- Foot for a power bank that stands upright against the back panel of a mobile robot.
- Datum: the panel's outer face, at the middle of the bank's lower edge.
- Bank: 160 wide, 22 deep, 76 high, 0.36 kg. It is lifted out often.
- A 20 mm strap round bank and panel, centred 29 up, keeps the bank against the panel. The tray must leave the strap free.
- The panel is 3 mm sheet, with two 3.4 mm holes 60 to each side and 4.5 below the bank. They are reached from the panel's inner side.
- The battery's socket is gripped by hand from 21 below the bank downwards.
- Loads: the bank's weight, and jolts sideways.
- Ten a year, used indoors.

The strap already holds the bank to the panel, so the tray only has to bear it from below and stop it at both ends. That makes a simple U, printed in PETG.

The base is 9 mm thick, which gives the two M3 inserts 2.5 mm of plastic above and below their 4 mm holes and leaves 12 mm of air over the battery's socket. The holes go in 8 mm from the panel side, so the screws come through the panel and no head lies under the bank.

The ends are 4 mm thick and 14 high. The strap's lower edge is at 19, so 5 mm stay free. There is 0.3 mm play at each end of the bank. The front is open for lifting it out, and the tray is no deeper than the bank's 22 mm.

It prints lying on its outer face, with the insert holes upright.

The model, in OpenSCAD:

```openscad
// Bank tray. y = 0 lies on the panel, and the bank stands on z = 0 between the two ends.

$fn = 96;

eps = 0.01;

// for M3 inserts
insert_hole = 4;
insert_deep = 8;

bank = [160, 22, 76];

tray_t = 9;
tray_end = 4;
tray_rise = 14;
tray_play = 0.3;
tray_screws = 120;
tray_round = 2;

bay = bank.x + 2 * tray_play;
tray_length = bay + 2 * tray_end;

module tray_profile() {
    hull() {
        translate([-tray_length / 2, 0])
            square([tray_length, bank.y - tray_round]);
        for (side = [-1, 1])
            translate([side * (tray_length / 2 - tray_round), bank.y - tray_round])
                circle(r = tray_round);
    }
}

module tray() {
    difference() {
        translate([0, 0, -tray_t])
            linear_extrude(height = tray_t + tray_rise)
                tray_profile();

        translate([-bay / 2, -eps, 0])
            cube([bay, bank.y + 2 * eps, tray_rise + eps]);

        for (side = [-1, 1])
            translate([side * tray_screws / 2, -eps, -tray_t / 2])
                rotate([-90, 0, 0])
                    cylinder(d = insert_hole, h = insert_deep + eps);
    }
}

tray();
```
